- Carries a stack light beside the end of a machine's beam.
- Datum: x outward from the beam's end face, y = 0 on the lamp's centre line, z = 0 at the underside of the lamp's foot.
- Lamp: 0.32 kg and 290 mm tall. Foot 44 mm square, centred at x 23, with M3 holes on a 26 mm square. A 4 mm lead comes out of the foot's middle.
- Beam end: M4 threads at y ±7, z −26. The face rises to z 9.
- Shaken by the carriage below as it starts and stops.
- Indoors, in view.
- Yearly need: 60.

The job is one right angle with seven holes, and stock angle already has the shape. A 44 mm length of 6063 angle, 50.8 x 38.1 x 4.76 mm, is sawn off, drilled in a jig and anodised.

The length matches the lamp's foot. The 50.8 mm leg lies flat under it and reaches past the foot's outer edge at x 45. The 38.1 mm leg hangs down against the beam's end and leaves 10 mm of metal below the M4 holes. With the upright leg below, the lamp's foot stands clear on top and the screws are reached from the side.

A 10 mm hole under the lamp's middle passes the lead. The lamp's weight is only 3 N at 23 mm, so strength decides nothing. The 4.76 mm wall is there to keep a tall lamp steady.

The part in CadQuery (millimetres):

```python
"""Lamp bracket, drawn upside down: z runs downward from the underside of the lamp's foot."""

import cadquery as cq

CLEARANCE = {2: 2.4, 3: 3.4, 4: 4.5, 5: 5.5, 6: 6.6, 8: 9.0}
BASE_HALF = 330
BEAM_Z = 475
COLUMN_T = 30
LAMP_X = -383
LAMP_Z = 516
LAMP_SCREWS = 26
LAMP_FOOT = 44
LAMP_BRACKET_SCREWS, LAMP_BRACKET_Z, LAMP_ANGLE = 14, 15, (50.8, 38.1, 4.76)

OUTER_HALF = BASE_HALF + COLUMN_T

reach, drop = -LAMP_X - OUTER_HALF, LAMP_Z - BEAM_Z - LAMP_BRACKET_Z
flat, upright, t = LAMP_ANGLE

bracket = (
    cq.Workplane("XZ")
    .polyline([(0, 0), (flat, 0), (flat, t), (t, t), (t, upright), (0, upright)])
    .close()
    .extrude(LAMP_FOOT / 2, both=True)
)
bracket = (
    bracket.faces("<Z")
    .workplane(origin=(reach, 0, 0))
    .rarray(LAMP_SCREWS, LAMP_SCREWS, 2, 2)
    .hole(CLEARANCE[3])
    .pushPoints([(0, 0)])
    .hole(10)
)
bracket = (
    bracket.faces("<X")
    .workplane(origin=(0, 0, drop))
    .rarray(LAMP_BRACKET_SCREWS, 1, 2, 1)
    .hole(CLEARANCE[4])
)

result = bracket
```
